This piece ties the front of a humanoid robot's waist drum to the turning collar below it, taking 1.2 kN up or down when the waist drive peaks. Measured from the drum's lateral axis and its flat front face, the face has four M4 threads, 6 mm deep, at 9 mm to each side and 13 mm above and below; the collar's top lies 43 mm below the axis, and two countersunk M5 x 16 screws come up through its 7 mm flange at 18 mm to each side, 5.5 mm ahead of the face; a round cap with a 52 mm rim and a 43.9 mm spigot, a ring 4 mm long and 40 mm wide inside, is to hide the M4 screws; within the ring the cap reaches 0.6 mm past its rim. When the body leans, its underside comes down to 66 mm above the axis, and 25 mm must stay free for a finger; the piece is in plain view, gets splashed with drinks, and is needed 30 times a year.

The load runs straight down from four small screws to two larger ones, so a flat upright plate does the job. I mill it from 6061 plate and paint it black; at 30 a year no casting pattern pays. The back, the foot, the recess and the threads are masked: paint would creep under the screws' load and slacken them, and fill the 0.1 mm of play round the cap's spigot.

It is 11 mm thick, which centres the M5 threads 5.5 mm from the drum and leaves 3 mm of metal on each side of them above the bevelled edge. They are 11 mm deep, and the screws reach 9 mm in. The foot is 68 mm wide and the top is an arc of 34 mm radius about the axis, so 32 mm stays free under the leaning body.

A 44 mm recess, 5 mm deep, takes the cap's spigot and sinks the 4 mm heads of the M4 screws inside that ring, 0.4 mm clear of the cap. The remaining 6 mm floor lets M4 x 10 screws reach 4 mm into the drum. At 4.4 kN each and 0.15 friction they grip with 2.6 kN, twice the load. A 2 mm bevel breaks the front edges.

The part in build123d (millimetres):

```python
"""Waist lug, drawn lying on its back: the drum's front face is z = 0, its lateral axis runs along x behind that face, level with y = 0, and y points up on the robot."""

from typing import NamedTuple
from build123d import *

DRUM_FLAT = 43
LUG_R = 34
LUG_T = 11
LUG_BEVEL = 2
BOSS_SEAT = 44
DOWN = (Align.CENTER, Align.CENTER, Align.MAX)
PITCH = {2: 0.4, 3: 0.5, 4: 0.7, 5: 0.8, 6: 1, 8: 1.25, 10: 1.5}
CLEAR = {2: 2.4, 3: 3.4, 4: 4.5, 5: 5.5, 6: 6.6, 8: 9, 10: 11}


class Holes(NamedTuple):
    """Holes into a face whose z points out of the piece. kind: plain, through, tapped, tapped through, reamed, dowel or dowel through. head: counterbore (d, depth); sink: countersink's diameter."""

    face: Plane
    points: list
    d: float
    depth: float
    kind: str = "through"
    head: tuple = None
    sink: float = 0

    def seats(self, lift=0):
        """Where a screw in each hole bears."""
        return [Location(self.face) * Pos(x, y, lift - (self.head[1] if self.head else 0)) for x, y in self.points]

    def threads(self):
        return [{"male": False, "d": self.d, "pitch": PITCH[self.d], "from": tuple(p.position), "to": tuple((p * Pos(0, 0, -self.depth)).position)} for p in self.seats()]


def drill(*sets):
    for h in sets:
        with Locations(*(Location(h.face) * Pos(x, y) for x, y in h.points)):
            Cylinder(h.d / 2, h.depth, align=DOWN, mode=Mode.SUBTRACT)
            if h.kind == "tapped":
                Cylinder((h.d - PITCH[h.d]) / 2, h.depth + 2 * PITCH[h.d], align=DOWN, mode=Mode.SUBTRACT)
            if h.kind == "dowel":
                Cylinder(h.d / 2 - 0.1, h.depth + 1, align=DOWN, mode=Mode.SUBTRACT)
            if h.head:
                Cylinder(h.head[0] / 2, h.head[1], align=DOWN, mode=Mode.SUBTRACT)
            if h.sink:
                Cone(0, h.sink / 2, h.sink / 2, align=DOWN, mode=Mode.SUBTRACT)


def top(z):
    return Plane.XY.offset(z)


def front(y):
    """A face that looks toward -y, with the piece's x and z."""
    return Plane.XZ.offset(-y)


def paired(points):
    return [(side * x, y) for x, y in points for side in (1, -1)]


def four(x, y):
    return [(x, y), (-x, y), (-x, -y), (x, -y)]


LUG_BOLTS = 18
LUG_POINTS = four(9, 13)
LUG_SEAT = Holes(top(LUG_T), [(0, 0)], BOSS_SEAT, 5, "plain")
LUG_SCREWS = Holes(top(LUG_T - 5), LUG_POINTS, CLEAR[4], LUG_T - 5)
LUG_TAPS = Holes(front(-DRUM_FLAT), paired([(LUG_BOLTS, LUG_T / 2)]), 5, 11, "tapped")

with BuildPart() as lug:
    with BuildSketch():
        Circle(LUG_R)
        with Locations((0, -DRUM_FLAT / 2)):
            Rectangle(2 * LUG_R, DRUM_FLAT)
    extrude(amount=LUG_T)
    chamfer(lug.edges().group_by(Axis.Z)[-1], LUG_BEVEL)
    drill(LUG_SEAT, LUG_SCREWS, LUG_TAPS)

result = lug.part
```
